A thumb presses this part to free a drone's folding arm; a spring returns it.

Measured along its axis from the centre of the cross pin it carries, latched:
- Cross pin: hardened dowel, 3 m6 × 32 mm, square to the axis, centred, and never to work loose.
- Guide: a 6 mm bore in the arm's housing, whose outer face is 8.5 mm from the cross pin.
- Spring: 8 mm outside, 6.6 mm inside, 11 mm long when fitted, between that face and the thumb end. It pushes with 8 to 12 N.
- Stroke: 3.5 mm inwards. Wires pass 6 mm beyond the cross pin, and the pressed part must not enter their way.
- Outdoors, handled with cold or gloved fingers.

Quantity: 1,200 a year.

It is a headed rod, so it is turned in one piece from stainless 303, which cuts well and needs no coating outdoors.

The rod is 5.9 mm in diameter: it slides in the 6 mm guide and passes inside the spring. The head, 10 mm across and 2 mm thick, covers the spring's end and gives the thumb a pad. Its underside lies 19.5 mm from the cross pin, which is 8.5 mm to the housing plus 11 mm of spring.

Beyond the cross pin the rod runs only 2.5 mm. Pressed by 3.5 mm, it ends at 6 mm, level with the edge of the wires' way.

The dowel is pressed into a 2.98 mm cross hole with a countersunk entry. Two flats, 5 mm apart, are milled around the hole. A forked anvil on them squares and backs the rod, so that pressing does not bend it.

The model, in FreeCAD:

```python
"""Latch button. A forked anvil on the two flats clocks and backs the rod while the pin is pressed in, flush with the housing."""

import FreeCAD as App
import Part
from FreeCAD import Vector

LEAD_IN = 0.5  # chamfers on the head and the rod's end; the pin hole's mouth is this much wider than the pin
HUB_GAP = 37
LATCH_Z = -10
LATCH_D = 3
LATCH_PRESS = 0.02
BUTTON_D, BUTTON_PLAY, BUTTON_END, BUTTON_HEAD, BUTTON_FLATS = 6, 0.1, 2.5, (10, 2), 5
SPRING_FITTED = 11
HALF_GAP = HUB_GAP / 2
BUTTON_NECK = -HALF_GAP - SPRING_FITTED - LATCH_Z

head_d, head_h = BUTTON_HEAD
button = Part.makeCylinder((BUTTON_D - BUTTON_PLAY) / 2, BUTTON_END - BUTTON_NECK, Vector(0, 0, BUTTON_NECK))
head = Part.makeCylinder(head_d / 2, head_h, Vector(0, 0, BUTTON_NECK - head_h))
button = button.fuse(head).removeSplitter()

rims = [
    e for e in button.Edges
    if abs(e.CenterOfMass.z - BUTTON_END) < 1e-4
    or abs(e.CenterOfMass.z - (BUTTON_NECK - head_h)) < 1e-4
]
button = button.makeChamfer(LEAD_IN, rims)

for y in (BUTTON_FLATS / 2, -BUTTON_FLATS / 2 - BUTTON_D):
    button = button.cut(Part.makeBox(BUTTON_D, BUTTON_D, 2 * BUTTON_END, Vector(-BUTTON_D / 2, y, -BUTTON_END)))

mouth = Vector(0, BUTTON_FLATS / 2, 0)
mouth_r = (LATCH_D + LEAD_IN) / 2
button = button.cut(Part.makeCylinder((LATCH_D - LATCH_PRESS) / 2, BUTTON_FLATS, mouth, Vector(0, -1, 0)))
button = button.cut(Part.makeCone(mouth_r, 0, mouth_r, mouth, Vector(0, -1, 0)))

result = button.removeSplitter()
Part.show(result)
```
